- Makes two pasta-cutting rollers turn at equal speed in opposite directions.
- Needed: 60,000 a year, two per product, one on each roller.
- Roller axes are 17 mm apart.
- Each roller end is 7.94 mm round with two flats 5.9 mm apart. The flats start at a shoulder, the datum; on one roller a retaining clip stands 5.1 mm from it, on the other the end of the 10.85 mm drive shaft, which turns with the roller, stands 5.4 mm from it.
- Torque passed from one gear to the other: 1.5 N m, at up to 150 rpm, in 30-minute sessions.
- Between shoulder and clip, other parts stay 13 mm or more from both axes.
- Light food-grade grease, in a closed cap. The rollers' angular timing doesn't matter.

Equal speeds at 17 mm centres call for two equal gears with 17 mm pitch circles. Module 1 gives 17 teeth, about the fewest that a standard 20° tooth takes without undercutting. The tip diameter is 19 mm, well inside the room.

The tooth load is 1500 / 8.5 = 176 N. On a 5 mm face that bends the tooth root at about 176 / (5 x 1 x 0.3) = 117 MPa, comfortable for hardened 420 stainless, which also resists wear under light grease. The 5 mm width leaves 0.1 mm to the clip, and 0.4 mm to the drive shaft, which keeps the other gear on.

The 8 mm bore has flats 6 mm apart, so it slides onto the roller and needs no key. Each tooth is 0.1 mm thin, which gives the pair 0.2 mm of backlash; timing doesn't matter, so this costs nothing. The blank is turned, the hole broached, and the teeth hobbed before hardening.

CAD program (FreeCAD, mm):

```python
"""Gear."""

import math

import FreeCAD as App
import Part
from FreeCAD import Vector

MODULE, TEETH, PRESSURE_ANGLE, BACKLASH, GEAR_W = 1, 17, 20, 0.1, 5
GEAR_BORE, GEAR_FLATS = 8, 6

pitch_r = MODULE * TEETH / 2
base_r = pitch_r * math.cos(math.radians(PRESSURE_ANGLE))
root_r, tip_r = pitch_r - 1.25 * MODULE, pitch_r + MODULE


def involute(r):
    a = math.acos(min(1.0, base_r / r))
    return math.degrees(math.tan(a) - a)


def polar(r, angle):
    return Vector(r * math.cos(math.radians(angle)), r * math.sin(math.radians(angle)), 0)


def spline(pts):
    curve = Part.BSplineCurve()
    curve.interpolate(pts)
    return curve.toShape()


def prism(edges):
    return Part.Face(Part.Wire(edges)).extrude(Vector(0, 0, GEAR_W))


half_tooth = 90 / TEETH - math.degrees(BACKLASH / 2 / pitch_r) + involute(pitch_r)
radii = [base_r + (tip_r - base_r) * k / 5 for k in range(6)]
points = [polar(r, half_tooth - involute(r)) for r in radii]
mirrored = [Vector(p.x, -p.y, 0) for p in reversed(points)]

origin = Vector(0, 0, 0)
tooth = prism([
    Part.LineSegment(origin, points[0]).toShape(),
    spline(points),
    Part.Arc(points[-1], Vector(tip_r, 0, 0), mirrored[0]).toShape(),
    spline(mirrored),
    Part.LineSegment(mirrored[-1], origin).toShape(),
])

gear = Part.makeCylinder(root_r, GEAR_W)
for i in range(TEETH):
    gear = gear.fuse(tooth.rotated(origin, Vector(0, 0, 1), 360 / TEETH * i))
gear = gear.removeSplitter()

root_edges = [
    e for e in gear.Edges
    if e.BoundBox.ZLength > GEAR_W / 2
    and abs(math.hypot(e.CenterOfMass.x, e.CenterOfMass.y) - root_r) < 0.01
]
gear = gear.makeFillet(0.3 * MODULE, root_edges)

bore_r, flat_y = GEAR_BORE / 2, GEAR_FLATS / 2
flat_x = math.sqrt(bore_r**2 - flat_y**2)
p1, p2 = Vector(-flat_x, -flat_y, 0), Vector(flat_x, -flat_y, 0)
p3, p4 = Vector(flat_x, flat_y, 0), Vector(-flat_x, flat_y, 0)
bore = prism([
    Part.LineSegment(p1, p2).toShape(),
    Part.Arc(p2, Vector(bore_r, 0, 0), p3).toShape(),
    Part.LineSegment(p3, p4).toShape(),
    Part.Arc(p4, Vector(-bore_r, 0, 0), p1).toShape(),
])

result = gear.cut(bore)
Part.show(result)
```
